A power distribution unit needs a face that holds it in a 24 inch, 3U EIA-310 frame, whose M6 holes lie 592.1 mm apart across and 88.9 mm upward. Measured from the panel's centre, a breaker row 144 x 45 mm comes through at x 98.5, and a sunk toggle at x -156, 27 mm high and sweeping 8.5 mm to either side, must be worked by a finger; a lamp snaps into a 9.5 x 33 mm opening at x -244, in a wall of 3.0 to 3.6 mm. A pocket behind the panel closes the toggle's opening around its breaker; it is held by two M4 weld studs at mid-height, at x -197.5 and -87.5. An M6 weld stud at x 240, 21.25 mm below the centre, takes the panel's earth lead. Handles pulled with 200 N are screwed through it with M4 at x ±278, 76.2 mm apart, from posts behind; no 12 mm finger may pass beside the breakers, and the face is wiped with isopropanol.

The lamp's grip settles the thickness: 3 mm sheet with 70 µm of powder on each face is 3.14 mm, inside its range. The panel is flat 5052-H32, 609.6 x 132.5 mm, so laser cutting makes the whole shape. The powder coat withstands wiping. The studs are welded to the back before coating; their threads and a ring 16 mm across round the M6 stud are masked, so that the earth lead's washer seats on bare metal.

The frame's holes meet four upright slots, 11 x 7 mm, at 592.1 x 92 mm. An M6 screw can sit 2.5 mm either side of a slot's middle, and the frame needs 1.55 mm.

The breaker window is 148 x 46 mm. It leaves 0.5 mm above and below the row and at most 3.5 mm at one end, far less than a finger. The toggle's opening, 47 x 37 mm, leaves 15 mm beside the toggle when it is thrown to either side. A finger fits in there, and the pocket keeps it from the live parts behind.

The handle holes are plain 4.5 mm clearance holes. The screws clamp the panel between handle and post, so the pull goes straight into the posts.

The model, in build123d:

```python
"""Front panel: front face at y = 0, x from the panel's centre, z up from its bottom edge."""

from build123d import *

PANEL_W, PANEL_H, PANEL_T, PANEL_R = 609.6, 132.5, 3, 1
MID = PANEL_H / 2
RACK_PITCH, RACK_SLOT = (592.1, 92), (11, 7)
WINDOW_X, MAIN_X, LAMP_X = 97, -156, -244
LAMP_CUT = (9.5, 33)
OPENINGS = [(WINDOW_X, 148, 46), (MAIN_X, 47, 37), (LAMP_X, *LAMP_CUT)]  # breaker row, sunk toggle, lamp
OPENING_R = 0.5
HANDLE_X = 278
HANDLE_PITCH = 76.2
CLEAR = {3: 3.4, 4: 4.5}


def pair(pitch, middle=0):
    return [middle - pitch / 2, middle + pitch / 2]


HANDLE_HOLES = [(x, z) for x in pair(2 * HANDLE_X) for z in pair(HANDLE_PITCH, MID)]


def holes(plane, places, d, depth):
    """Round holes in the part being built, from a plane along its normal."""
    with BuildSketch(plane) as circles:
        with Locations(places):
            Circle(d / 2)
    extrude(circles.sketch, depth, mode=Mode.SUBTRACT)


with BuildPart() as panel:
    with BuildSketch(Plane.XZ):
        with Locations((0, MID)):
            RectangleRounded(PANEL_W, PANEL_H, PANEL_R)
            with GridLocations(*RACK_PITCH, 2, 2):
                SlotOverall(*RACK_SLOT, rotation=90, mode=Mode.SUBTRACT)
        for x, w, h in OPENINGS:
            with Locations((x, MID)):
                RectangleRounded(w, h, OPENING_R, mode=Mode.SUBTRACT)
    extrude(amount=-PANEL_T)
    holes(Plane.XZ, HANDLE_HOLES, CLEAR[4], -PANEL_T)

result = panel.part
```
